Each finger of a motorised prosthetic hand has three segments, pulled shut by one tendon and opened by springs. Design the one next to the palm. Datum: the knuckle's pivot; x toward the tip, y toward the finger's back.
- Knuckle: a slot 9.5 mm wide in the palm, between cheeks of 3.2 mm radius round the pivot, a 2 mm pin, and a 3 mm bush, 9 long, that turns with the finger. Bends 0 to 90°. The palm's hood lies over the finger's back, 5.5 mm from the pivot and reaching 10.5 mm ahead of it, and stops the finger when straight.
- Next joint: 25 mm ahead, on a 2 × 14 mm knurled pin. That segment's root is 9 mm wide, radius 3.9; on the pad's side its webs and tendon guide reach 10.6 mm from the pivot, and swing into this segment as the joint bends. Bends 0 to 100°.
- Both joints have a coil spring, 4 mm wide and about 8 across, on the axis. Their legs need steel to bear on 8.3 mm from either pivot.
- Tendon: 0.5 mm braid on the palm's side, about 7 mm from the knuckle's pivot. It may rub on steel only.
- Fingers stand 15 mm apart.
- Side knock: 20 N at the straight fingertip, 84 mm from the knuckle.
- 160 a year.

The side knock sizes the root: 20 × 84 = 1680 N mm. The spring needs a 4.2 mm tunnel, which splits the 9 mm root into two lugs of 2.4. Their middles are 6.6 mm apart, so each takes 255 N. With a 5 mm radius round the 3 mm bush, the net section is 2.4 × 7 mm and the stress 15 MPa.

That is acceptable in PETG only along the beads, so the segment is printed solid on its side, with the beads running round the eyes, and the bores are drilled and reamed afterwards. The front cheek that stands on support gets 0.3 mm more room.

At 14 mm wide it leaves 1 mm to the next finger. Cross holes at 8.3 and 16.7 mm take steel pins for the springs' legs, and a ramp leads the front spring's leg under its pin. Another pin, at x 7, y −6.5, guides the tendon. When straight, the segment's back rests under the palm's hood, and a lip on its back stops the next segment. The pad's side is sloped off to let both joints bend.

The part in OpenSCAD (millimetres):

```openscad
// First segment.

$fn = 96;
eps = 0.01;

PLAY = 0.25;  // between printed faces that move
ROUGH = 0.3;  // more room at a face that is printed on support
LEAD = 0.3;  // lead-in chamfers
FINGER_W = 14;
FINGER_BACK = 5.5;
FINGER_PAD = 9;
BACK_BEVEL = 1.5;
PAD_BEVEL = 3.5;
FIRST_L = 25;
FINGER_BENDS = [90, 100, 90];  // of knuckle, middle and end joint; the pads on the two sides of a joint meet when it is fully bent
KNUCKLE_SLOPE = 36;
WEB_R = 9.5;  // webs close the notch between the pads
WEB_SWEEP = 80;
PIN_D = 2;
TONGUE_W = 9;
LUG_RADII = [5, 3.9, 3.9];
BUSHES = [3, 3, 3.8];
TUNNEL_W = 4.2;
TUNNEL_ROOF = 4;
TUNNEL_FLOOR = -7;
FLOOR_BLUNT = 1;
GUIDES = [[7, -6.5], [6, -5.5], [3, -4.5]];
GUIDE_BOSS_R = 2.5;
GUIDE_PLAY = 0.03;
COIL_WIRE = 0.6;
COIL_R = 3.5;
RAMP_FOOT = -0.5;
PIN_PROUD = 0.3;
LONG_PIN_STEP = FIRST_L / 3;  // from a pivot to the pin that a spring's leg bears on
LEG_SLOPE = asin((COIL_R + (PIN_D + COIL_WIRE) / 2) / LONG_PIN_STEP);
KNUCKLE_R = 3.2;

function polar(radius, degrees) = radius * [cos(degrees), sin(degrees)];
function both(size) = [-size / 2, size / 2];

// A block between two x, two y and two z.
module slab(x, y, z) {
    translate([min(x), min(y), min(z)])
        cube([abs(x[1] - x[0]), abs(y[1] - y[0]), abs(z[1] - z[0])]);
}

// A flat shape drawn out between two levels.
module prism(z) {
    translate([0, 0, min(z)])
        linear_extrude(height = abs(z[1] - z[0]))
            children();
}

module bore(at, d, z) {
    prism(z) translate(at) circle(d = d);
}

// A 90 degree countersink, d across at its mouth.
module sink(start, d, depth) {
    translate(start - [0, 0, eps])
        cylinder(h = depth + eps, r1 = d / 2 + eps, r2 = d / 2 - depth);
}

module finger_section(back, pad, half, bevel) {
    corners = [
        [back, half - bevel],
        [back - bevel, half],
        [-pad + PAD_BEVEL * pad / FINGER_PAD, half],
        [-pad, half - PAD_BEVEL * half / 8]
    ];
    polygon(concat(corners, [for (i = [3:-1:0]) [corners[i][0], -corners[i][1]]]));
}

// A slice of a disc round a pivot at x; angles count from the pad's side toward the tip.
module sector(x, radius, first, last) {
    translate([x, 0])
        intersection() {
            circle(radius);
            polygon([[0, 0], polar(2 * radius, first - 90), polar(2 * radius, last - 90)]);
        }
}

// Leads a spring's rear leg under its pin, and so winds it up, as the joint is pushed together.
function on_slope(pivot, y) =
    [pivot - (COIL_R + COIL_WIRE / 2 + PIN_PROUD - y * cos(LEG_SLOPE)) / sin(LEG_SLOPE), y];

module ramp(pivot) {
    rear = pivot - LONG_PIN_STEP - PIN_D;
    polygon([
        on_slope(pivot, TUNNEL_ROOF + eps),
        [rear, TUNNEL_ROOF + eps],
        [rear, RAMP_FOOT],
        on_slope(pivot, RAMP_FOOT)
    ]);
}

module tunnel(front) {
    polygon([[-8, TUNNEL_FLOOR], [front, TUNNEL_FLOOR], [front, TUNNEL_ROOF], [-8, TUNNEL_ROOF]]);
}

// Shapes the rear end: a lug on each side of the spring, a shoulder on the back, and a slope on the pad's side.
module cut_tongue() {
    guide = GUIDES[0];
    difference() {
        prism(both(FINGER_W + 2))
            difference() {
                polygon([[0, 0], [0, 12], [-12, 12], [-12, -20], [20 * tan(KNUCKLE_SLOPE), -20]]);
                circle(LUG_RADII[0]);
            }
        for (side = [1, -1])
            prism([side * TUNNEL_W / 2, side * TONGUE_W / 2])
                translate(guide) circle(GUIDE_BOSS_R);
    }
    for (side = [1, -1])
        prism([side * TONGUE_W / 2, side * FINGER_W]) {
            circle(KNUCKLE_R + PLAY);
            polygon([[-8, -12], [KNUCKLE_R * 0.6, -12], [KNUCKLE_R * 0.6, 12], [-8, 12]]);
        }
    bore([0, 0], BUSHES[0], both(TONGUE_W + 2 * eps));
    slab([-8, guide[0] + GUIDE_BOSS_R], [-12, 0], both(TUNNEL_W));  // the floor stays clear of the tendon
    bore(guide, PIN_D + GUIDE_PLAY, [-TONGUE_W / 2, FINGER_W / 2 + eps]);  // from the little finger's side
}

// Shapes the front end: two round cheeks, and a lip that stops the next segment when straight.
module cut_fork(length) {
    module ahead() {
        polygon([
            [length, 0],
            [length, 12],
            [length + 12, 12],
            [length + 12, -20],
            [length - 20 * tan(FINGER_BENDS[1] / 2), -20]
        ]);
    }
    prism(both(FINGER_W + 2))
        difference() {
            ahead();
            translate([length, 0]) circle(FINGER_BACK - 0.05);
        }
    cheeks = [-TONGUE_W / 2 - PLAY, TONGUE_W / 2 + PLAY + ROUGH];
    prism(cheeks) {
        ahead();
        translate([length, 0]) circle(LUG_RADII[1] + PLAY);
    }
    reach = max(WEB_R, norm(GUIDES[1]) + GUIDE_BOSS_R);
    for (i = [0, 1])  // pockets for the next segment's webs
        prism([(2 * i - 1) * (TUNNEL_W / 2 - PLAY), cheeks[i]])
            sector(length, reach + PLAY, -WEB_SWEEP - 22, 0);
}

module segment(length) {
    floor_end = length + TUNNEL_FLOOR * tan(FINGER_BENDS[1] / 2);
    difference() {
        translate([-8, 0, 0])
            rotate([90, 0, 90])
                linear_extrude(height = length + 16)
                    finger_section(FINGER_BACK, FINGER_PAD, FINGER_W / 2, BACK_BEVEL);
        cut_tongue();
        cut_fork(length);
        prism(both(TUNNEL_W))
            difference() {
                tunnel(length);
                ramp(length);
            }
        slab([floor_end - FLOOR_BLUNT, length], [-12, TUNNEL_FLOOR + eps], both(TUNNEL_W));  // blunts the floor's front edge
        for (k = [1, 2, 3]) {  // two spring pins and the next pivot
            bore([k * length / 3, 0], PIN_D, both(2 * FINGER_W));
            sink([k * length / 3, 0, -FINGER_W / 2], PIN_D + 2 * LEAD, LEAD);
        }
    }
}

difference() {
    segment(FIRST_L);
    for (side = [1, -1])  // passes under the knuckle's cheeks
        slab([-8, KNUCKLE_R + PLAY], [-12, 0], [side * TONGUE_W / 2, side * FINGER_W]);
}
```
